This is the backbone of a filling head's vertical axis; 200 a year. Sizes are from its middle and from the lower shelf's underside, in mm.

Behind is the X carriage: M5 threads at ±16, heights 129 and 142; 3 mm dowels at ±33, height 134.5; a support pad at height 40. Its belt-clamp screws at ±6.5, height 70.5, must stay reachable. A 2 mm fascia, held to the bridge by four screws at its ends, runs between carriage and plate from height 43 to 120, 2 mm behind the plate. A cable arm fits with M4 screws at 10 and 26, height 188. From it a 5 mm and a 3 mm cable pass forward through the plate at −15, height 216.5.

In front are two 15 mm rails, 149 long, at ±33, mid-height 86, with M4 threads underneath at 40 pitch and blocks 32 wide. Two 10 mm shelves start at heights 0 and 161, with M5 threads at ±16 and dowels at ±26 in their edges. The motor ends at 227. A home sensor, M5 x 0.5, sits at −45.5, height 144. A sheet housing screws to both sides at 29, 109 and 194.

A jam on a bottle makes 88 N m backward.

Everything on this axis takes its line from one plate, so I mill it from 10 mm 6061. It is 100 mm wide, just over the outer edges of the blocks at ±49 mm, and 230 mm high, to back the motor as well.

Rails and shelves are screwed from behind, with heads sunk in counterbores so that the back lies flat on the carriage. The four carriage screws go in from the front, between the rails. Pressed 3 mm dowels give each rail an edge to lie against, and reamed holes locate the shelves and the carriage.

The jam's 88 N m is the worst load. On the 64 mm left between counterbores, 10 mm thick, it makes about 83 MPa.

Two 7 mm holes let a key reach the belt clamp with the head in place, but only once the housing is off and the fascia, its four screws out, is slid aside. An 11 mm hole near the top passes the cables. The housing's M3 threads lie in the middle of the edges, with 3.5 mm of metal on each side.

The part in build123d (millimetres):

```python
"""Z base, drawn flat: x across, y up from the lower shelf's underside, z (UP in the code) toward the front."""

from build123d import *

UP = (0, 0, 1)
DOWN = (0, 0, -1)
SIDES = (-1, 1)
PITCH = {3: 0.5, 4: 0.7, 5: 0.8, 6: 1, 8: 1.25, 10: 1.5, 12: 1.75}
CORE = {3: 2.5, 4: 3.3, 5: 4.2, 6: 5, 8: 6.8, 10: 8.5, 12: 10.2}
CLEARANCE = {3: 3.4, 4: 4.5, 5: 5.5, 6: 6.6, 8: 9, 10: 11, 12: 13.5}
COUNTERBORE = {3: 6.5, 4: 8, 5: 10, 6: 11}
LEAD_IN = 0.5
TIGHT, FREE = -0.02, 0.02  # reamers under and over the dowel's size
DOWEL_D = 3
RAIL_W = 15
RAIL_PIN_V = (RAIL_W + DOWEL_D) / 2  # from a rail's middle to the two dowels that it lies against
BELT_CLAMP_SCREWS = [(-6.5, -2), (6.5, -2)]
BRIDGE_TOP = 1121
BEAM_Z = 1073.5
HEAD_BOLTS = [(u, v) for u in (-16, 16) for v in (56.5, 69.5)]
HEAD_PINS = [(u, 62) for u in (-33, 33)]
LINK_H = 16
CHAIN_R = 44
CHAIN_Z = BRIDGE_TOP + LINK_H / 2 + 0.5
CHAIN_ARM_U = 18
CHAIN_ARM_T = 2
CHAIN_ARM_SCREW = (8, 20)
Z_BASE_LOW = 1001
Z_BASE_W = 100
Z_BASE_H = 228.5
Z_BASE_T = 10
Z_BASE_HEEL = 1.5
Z_RAIL_U = 33
Z_RAIL_MID = 86
Z_RAIL_SCREWS, Z_RAIL_PINS = (-60, -20, 20, 60), (-66, 66)
Z_SHELF_T = 10
Z_SHELF_SCREW = 16
Z_MOTOR_SHELF = 161
Z_SHELF_PIN = 26
BALL_SCREW_OUT = 42
Z_SENSOR, Z_WAY = (-45.5, 144), (-15, 216.5)
HOUSING_SCREW_Z = (1030, 1110, 1195)


def seats(points, way):
    """Places on a face; each has its z along the way out of the face."""
    return [Plane(point, z_dir=way).location for point in points]


def level(pairs, z):
    """Points of a hole pattern on a level face."""
    return [(x, y, z) for x, y in pairs]


def drill(points, way, d, depth):
    with Locations(*seats(points, way)):
        Hole(d / 2, depth)


def tap_through(points, way, m, depth):
    drill(points, way, m, depth)


def tap_blind(points, way, m, depth):
    drill(points, way, m, depth)
    drill(points, way, CORE[m], depth + 2 * PITCH[m])


def counterbore(points, way, m, sink, depth):
    with Locations(*seats(points, way)):
        CounterBoreHole(CLEARANCE[m] / 2, COUNTERBORE[m] / 2, sink, depth)


def bore(points, way, d, depth):
    """A seat with a lead-in."""
    with Locations(*seats(points, way)):
        CounterSinkHole(d / 2, d / 2 + LEAD_IN, depth, 90)


def dowel_holes(points, way, fit, depth, d=DOWEL_D):
    bore(points, way, d + fit, depth)


def rail_screws(middle, v, places):
    return [(middle + u, s * v) for s in SIDES for u in places]


def rail_pins(middle, v, places):
    return rail_screws(middle, v - RAIL_PIN_V, places)


CHAIN_ARM_TOP = CHAIN_Z + 2 * CHAIN_R - LINK_H / 2 - 0.5
CHAIN_ARM_SCREWS = [(s * CHAIN_ARM_SCREW[0], CHAIN_ARM_T, -CHAIN_ARM_SCREW[1]) for s in SIDES]
Z_HEAD_BOLTS = [(u, BEAM_Z + v - Z_BASE_LOW) for u, v in HEAD_BOLTS]
Z_RAIL_SEATS = [(s * Z_RAIL_U, Z_RAIL_MID + v) for s in SIDES for v in Z_RAIL_SCREWS]
Z_SHELF_SEATS = [(s * Z_SHELF_SCREW, low + Z_SHELF_T / 2) for low in (0, Z_MOTOR_SHELF) for s in SIDES]
Z_RAIL_PIN_SEATS = [(u, v) for v, u in rail_pins(Z_RAIL_MID, Z_RAIL_U, Z_RAIL_PINS)]
Z_SHELF_PINS = [(s * Z_SHELF_PIN, BALL_SCREW_OUT, Z_SHELF_T / 2) for s in SIDES]

with BuildPart() as base:
    with BuildSketch():
        with Locations((0, -Z_BASE_HEEL)):
            RectangleRounded(Z_BASE_W, Z_BASE_H + Z_BASE_HEEL, 2, align=(Align.CENTER, Align.MIN))
    extrude(amount=-Z_BASE_T)
    counterbore(level(Z_HEAD_BOLTS, 0), UP, 5, 5.5, Z_BASE_T)
    counterbore(level(Z_RAIL_SEATS, -Z_BASE_T), DOWN, 4, 5, Z_BASE_T)
    counterbore(level(Z_SHELF_SEATS, -Z_BASE_T), DOWN, 5, 5.5, Z_BASE_T)
    tap_through(level([Z_SENSOR], 0), UP, 5, Z_BASE_T)  # M5 x 0.5
    dowel_holes(level(Z_RAIL_PIN_SEATS, 0), UP, TIGHT, Z_BASE_T)
    dowel_holes([(x, low + z, 0) for low in (0, Z_MOTOR_SHELF) for x, _, z in Z_SHELF_PINS], UP, FREE, Z_BASE_T)
    dowel_holes([(u, BEAM_Z + v - Z_BASE_LOW, -Z_BASE_T) for u, v in HEAD_PINS], DOWN, FREE, Z_BASE_T)
    tap_through([(CHAIN_ARM_U + x, CHAIN_ARM_TOP + z - Z_BASE_LOW, 0) for x, _, z in CHAIN_ARM_SCREWS], UP, 4, Z_BASE_T)
    drill(level([Z_WAY], 0), UP, 11, Z_BASE_T)
    drill([(u, BEAM_Z + v - Z_BASE_LOW, 0) for u, v in BELT_CLAMP_SCREWS], UP, 7, Z_BASE_T)  # lets a key reach the belt clamp
    for side in SIDES:
        edge = [(side * Z_BASE_W / 2, z - Z_BASE_LOW, -Z_BASE_T / 2) for z in HOUSING_SCREW_Z]
        tap_blind(edge, (side, 0, 0), 3, 8)

result = base.part
```
